Ten steel plates in each pole of a three-pole breaker split the arc when it interrupts 25 kA at 600 V. Two walls, one on each side, hold them. Design the wall.

- Datum: the chamber's floor, and the upright line through the middles of the plates.
- The lowest plate's middle is 13.5 mm above the floor, and each further one is 5.5 mm higher. The lowest lies level. Each further one tilts 2.5° more, with its line end up.
- Each plate is 1.5 mm thick and has two tabs toward the wall, 5 mm long, 8 mm either side of its middle. Their ends are spread to 7 mm outside the wall and stand out by 0.8 mm.
- The chamber leaves 20.3 mm toward the line end, 14.3 mm toward the mechanism and 78 mm in height. Beside the plates there is 2.4 mm for wall and tab ends together.
- The wall must insulate the plates from each other and stand the arc's heat for the moment it burns.
- Yearly need: 12,000.

Vulcanised fibre insulates, takes a short arc without melting, and is tough enough for tabs to be spread against it. It comes as sheet, so a hardened punch and die cuts outline and slots together, and 12,000 a year carry the cost of that tool. A steel-rule die would be cheaper, but its rule cannot be bent round slots 1.8 wide that lie about 3 apart, nor does it place them closely enough for 0.15 of play.

The wall is 1.5 thick: with the 0.8 tab ends that makes 2.3 of the 2.4 available. It is 34.4 long and 77.5 high, so it nearly fills the chamber, which thereby keeps the stack in place without a fastener.

Twenty slots, 5.6 x 1.8, follow the plates' fan. They leave the 5 x 1.5 tabs 0.3 at each end and 0.15 above and below, yet the spread ends of 7 cannot pull back through. Where the fan closes up, about 3 of fibre is left between neighbouring slots. The wall is flat and its slots go straight through, so the same piece serves both sides.

The part in FreeCAD (millimetres):

```python
"""Chute wall. Its slots fan the plates out along the moving contact's path.

X runs from the line end toward the mechanism, Z up. The chamber's floor is at Z = 14, and the upright line through the plates' middles at X = -72.2."""

import FreeCAD as App
import Part
from FreeCAD import Vector


def span(size, middle=0):
    return middle - size / 2, middle + size / 2


LEDGE = 14  # the chamber's floor
CHUTE_X, CHUTE_TOP = (-92.4, -58), 91.5
CHUTE_WALL = 1.5
ARC_L = 28
ARC_COUNT, ARC_FIRST = 10, 27.5
ARC_PITCH, ARC_FAN = 5.5, 2.5  # from plate to plate, in mm and degrees
ARC_TABS = span(16)
ARC_SLOT = (5.6, 1.8)
ARC_PLATES = [((CHUTE_X[1] - 0.2 - ARC_L / 2, ARC_FIRST + k * ARC_PITCH), -k * ARC_FAN) for k in range(ARC_COUNT)]


def block(xs, ys, zs, r):
    """A box whose edges along Y are rounded."""
    box = Part.makeBox(xs[1] - xs[0], ys[1] - ys[0], zs[1] - zs[0], Vector(xs[0], ys[0], zs[0]))
    edges = [e for e in box.Edges if abs(e.Vertexes[0].Y - e.Vertexes[1].Y) > 0.1]
    return box.makeFillet(r, edges)


wall = block(CHUTE_X, span(CHUTE_WALL), (LEDGE, CHUTE_TOP), 1)

slots = []
for (middle_x, middle_z), tilt in ARC_PLATES:
    place = App.Placement(Vector(middle_x, 0, middle_z), App.Rotation(Vector(0, -1, 0), tilt))
    for x in ARC_TABS:
        slot = block(span(ARC_SLOT[0], x), span(2 * CHUTE_WALL), span(ARC_SLOT[1]), 0.5)
        slots.append(slot.transformed(place.toMatrix()))
wall = wall.cut(slots)

result = wall
Part.show(result)
```
